- Holds a 49 kg engine ahead of a tractor's axle case.
- Datum: x forward from the case's front pad, y from the middle, z up from the underside of the engine's feet.
- Feet: M10 bolts at x = 73 and 168, y = ±136.
- Case pad: upright face at x = 0, 72 mm wide, with M10 threads at y = ±22, z = -38 and -74.
- Bumper tube: 25 mm across, 216 mm long, lying crosswise at x = 410.5, z = -2.5, to be welded on.
- Stand: two 4 mm lugs welded underneath at y = ±18, x = 301 to 364. Parked, the stand pushes up through them with about 250 N, on a line through x = 385.
- The engine is also bolted to the gear case behind it.
- Vibration at 60 Hz, mud and oil.
- Yearly need: 3,000.

One sheet can reach all these points: a level plate for the feet and a flange bent down in front of the case pad. It is 5 mm S235, laser-cut and bent, then powder-coated once the tube and lugs are welded on. The bends have an inside radius of 5 mm, one thickness.

The plate is widest beside the feet and narrows to 200 mm at the nose, where its edge meets the bumper tube. The rear flange is 90 mm wide and reaches 92 mm down, past the lower bolts.

The stand's 250 N acts 217 mm ahead of the front feet: 54 N m. The flat plate alone, 323 mm wide there less two 11 mm holes, would bear about 43 MPa. Strength is no problem, but a flat sheet under an engine shakes. Skirts 32 mm deep along both slanting edges stiffen it.

CAD program (CadQuery, mm):

```python
"""Carrier. Sizes count from the middle of the axle: the case pad's face is at x = 112, the underside of the engine's feet at z = 160."""

import math
import cadquery as cq

MAIN_Z = 315
END_PAD_X = 112
END_BOLTS = [(y, z) for y in (-22, 22) for z in (86, 122)]
CARRIER_Z, CARRIER_T, CARRIER_NOSE = MAIN_Z - 155, 5, 510
FEET = [(x, y) for x in (185, 280) for y in (-136, 136)]  # engine feet, 272 x 95

t = CARRIER_T


def strip(plane, start, end, bottom, length):
    """A sheet that runs out level from start and bends down at end, extruded along the plane's normal."""
    radius = 2 * t  # outside of the bend
    return (
        cq.Workplane(plane)
        .moveTo(start, CARRIER_Z)
        .lineTo(end - radius, CARRIER_Z)
        .tangentArcPoint((end, CARRIER_Z - radius), relative=False)
        .lineTo(end, bottom)
        .lineTo(end - t, bottom)
        .lineTo(end - t, CARRIER_Z - radius)
        .tangentArcPoint((end - radius, CARRIER_Z - t), relative=False)
        .lineTo(start, CARRIER_Z - t)
        .close()
        .extrude(length)
    )


rear, front = cq.Vector(230, 175, 0), cq.Vector(CARRIER_NOSE, 100, 0)

# ends of the 15 mm rounding at the corner (160, 160)
corner = cq.Vector(160, 160, 0)
to_end = (cq.Vector(140, 45, 0) - corner).normalized()
to_rear = (rear - corner).normalized()
setback = 15 / math.tan(to_end.getAngle(to_rear) / 2)
a, b = corner + to_end * setback, corner + to_rear * setback

# top plate
carrier = (
    cq.Workplane("XY", origin=(0, 0, CARRIER_Z - t))
    .moveTo(140, -45)
    .lineTo(140, 45)
    .lineTo(a.x, a.y)
    .tangentArcPoint((b.x, b.y), relative=False)
    .lineTo(rear.x, rear.y)
    .lineTo(front.x, front.y)
    .lineTo(front.x, -front.y)
    .lineTo(rear.x, -rear.y)
    .lineTo(b.x, -b.y)
    .tangentArcPoint((a.x, -a.y), relative=False)
    .close()
    .extrude(t)
)

# end pad, bent down at the rear
end_plane = cq.Plane(origin=(0, -45, 0), xDir=(-1, 0, 0), normal=(0, 1, 0))
end_pad = strip(end_plane, -145, -END_PAD_X, 68, 90)

# skirts along the slanted sides
along = (front - rear).normalized()
outward = cq.Vector(0, 0, 1).cross(along)
skirt_plane = cq.Plane(origin=rear + along * 8, xDir=outward, normal=along)
skirt = strip(skirt_plane, -5, 3 * t, CARRIER_Z - 32, (front - rear).Length - 16)

carrier = carrier.union(end_pad).union(skirt).union(skirt.mirror("XZ"))

# bolt holes
feet_holes = (
    cq.Workplane("XY", origin=(0, 0, CARRIER_Z - t))
    .pushPoints(FEET)
    .circle(11 / 2)
    .extrude(t)
)
end_holes = (
    cq.Workplane("YZ", origin=(END_PAD_X, 0, 0))
    .pushPoints(END_BOLTS)
    .circle(11 / 2)
    .extrude(t)
)

result = carrier.cut(feet_holes).cut(end_holes)
```
